Please design the lid for the hub of a rotating wafer chuck. Under it lie a greased crank and three screw heads, and a wafer turns just above, in air of ISO 14644-1 class 3. The lid keeps grease and wear particles away from the wafer.

Heights count from the floor of the hub's recess, positions from the spindle's axis.

- Recess: 32.6 mm across, 2 mm deep.
- Openings to cover: one of 14 mm in the middle, and three screw pockets 6.3 mm wide at radius 11 mm. The heads in them end 0.2 mm below the floor.
- Threads in the floor: three M3 at radius 12.3 mm, 120° apart.
- Wafer: its underside passes 5 mm above the floor. Keep at least 2 mm free.

The chuck turns at one revolution a second, so loads are negligible. The lid is wiped with alcohol and comes off for service. Yearly number: 300.

A plain disc does this job. It is turned from 6061-T6 bar, drilled for its screws and anodised, so it stands alcohol and adds little to the turning mass.

The diameter is 32.4 mm, which drops into the 32.6 mm recess with 0.1 mm all round. The screw pockets reach out to 11 + 3.15 = 14.15 mm, so a ring about 2 mm wide still lies on the floor outside them.

At 2.5 mm thick the disc stands 0.5 mm out of the recess and leaves 2.5 mm under the wafer. Countersunk M3 screws keep their heads within that thickness; raised heads would eat into the 2 mm that must stay free. Their cones are 6 mm across at the top, and 1.2 mm of straight hole remains below.

The top edge has a 0.4 mm chamfer, because it stands proud and a wiping cloth passes over it.

CAD program (build123d, mm):

```python
"""Hub cap."""

import math
from build123d import *

CAP_D = 32.4
CAP_T = 2.5
CAP_BOLT_R = 12.3
CAP_SINK = 6
CLEAR = {1.6: 1.8, 2: 2.4, 2.5: 2.9, 3: 3.4, 4: 4.5, 6: 6.6}
DOWN = (0, 0, -1)
STANDING = (Align.CENTER, Align.CENTER, Align.MIN)
CUT = Mode.SUBTRACT


def swung(points, angle):
    c, s = math.cos(math.radians(angle)), math.sin(math.radians(angle))
    return [(x * c - y * s, x * s + y * c, *rest) for x, y, *rest in points]


def polar(r, angle):
    return swung([(r, 0)], angle)[0]


def circle_of(r, count, start=0):
    return [polar(r, start + k * 360 / count) for k in range(count)]


def at_z(points, z):
    return [(x, y, z) for x, y in points]


def facing(points, way):
    """Places whose z points along way."""
    return [Plane(p, z_dir=way).location for p in points]


def disc(d, start, end, at=(0, 0), mode=Mode.ADD):
    with Locations((*at, start)):
        Cylinder(d / 2, end - start, align=STANDING, mode=mode)


def drill(points, way, d, depth):
    with Locations(*facing(points, way)):
        Cylinder(d / 2, depth, align=STANDING, mode=CUT)


def countersink(points, way, m, mouth, depth):
    with Locations(*facing(points, way)):
        Cone(mouth / 2, m / 2, (mouth - m) / 2, align=STANDING, mode=CUT)
    drill(points, way, CLEAR[m], depth)


def top_rim(part):
    return part.faces().sort_by(Axis.Z)[-1].outer_wire().edges()


CAP_SCREWS = circle_of(CAP_BOLT_R, 3, 90)

with BuildPart() as cap:
    disc(CAP_D, 0, CAP_T)
    chamfer(top_rim(cap), 0.4)
    countersink(at_z(CAP_SCREWS, CAP_T), DOWN, 3, CAP_SINK, CAP_T)

result = cap.part
```
